A rover's chassis is a box of flat plates. At each rear corner, something must join the side plate, the rear plate and the deck. Two are needed a year.

Datum: the bottom of the corner where the inner faces of side plate and rear plate meet.

- Side plate: 5.5 mm holes at heights 14 and 104 mm, 10 mm from the rear plate.
- Rear plate, often taken off: 6.6 mm holes at heights 34 and 119 mm, 10 mm from the side plate.
- Deck: its underside is at 145 mm, with a 4.5 mm hole 10 mm from both plates.
- An electronics box stands 22 mm in front of the rear plate.
- On the right, a 1.5 kg mast hangs on the rear plate's two screws. A 3 g jolt pulls one of them with about 250 N.
- The same piece should serve left and right.

Three plates meet here at right angles, so a solid square bar gives each a flat face and enough depth for threads, with no loose nuts behind the plates. I saw it from 20 mm 6061-T6 bar, 145 mm long. That leaves 2 mm to the electronics box.

The side holes are M5 and the rear ones M6, all tapped right through. The side plate can then lie against either face, and one piece serves both corners. The rear threads are the larger because they carry the mast and are undone often; 250 N is little for an M6 thread in aluminium.

The closest cross holes, at 104 and 119 mm, have 9.5 mm of metal between them. The deck's M4 thread goes 10 mm into the top end, and its core hole stops about 11 mm above the upper M6 hole.

The part in CadQuery (millimetres):

```python
"""Rear post.

The origin is the middle of its foot, 10 mm from the inner faces of both plates; x runs across the rover, y to its rear and z up.
The heights named _Z count from the ground, and the foot is at BOTTOM_Z.
"""

import cadquery as cq

PITCH = {3: 0.5, 4: 0.7, 5: 0.8, 6: 1, 8: 1.25}
TAP_DRILL = {3: 2.5, 4: 3.3, 5: 4.2, 6: 5, 8: 6.8}
TUBE = 20
BOTTOM_Z = 248
TOP_Z = 393
SIDE_SCREW_Z, END_SCREW_Z = (262, 352), (282, 367)


def tap(body, d, depth):
    """Blind threads; the core hole runs three pitches deeper."""
    return (
        body.faces(">Z").workplane(origin=(0, 0, 0)).hole(d, depth)
        .faces(">Z").workplane(origin=(0, 0, 0)).hole(TAP_DRILL[d], depth + 3 * PITCH[d])
    )


REAR_POST_H = TOP_Z - BOTTOM_Z
height = REAR_POST_H
levels = END_SCREW_Z
end_thread = 6
top_thread = 4

post = (
    cq.Workplane("XY")
    .box(TUBE, TUBE, height, centered=(True, True, False))
    .faces(">X").workplane(origin=(0, 0, 0))
    .pushPoints([(0, z - BOTTOM_Z) for z in SIDE_SCREW_Z])
    .hole(5)
    .faces(">Y").workplane(origin=(0, 0, 0))
    .pushPoints([(0, z - BOTTOM_Z) for z in levels])
    .hole(end_thread)
)
post = tap(post, top_thread, 2.5 * top_thread)

result = post
```
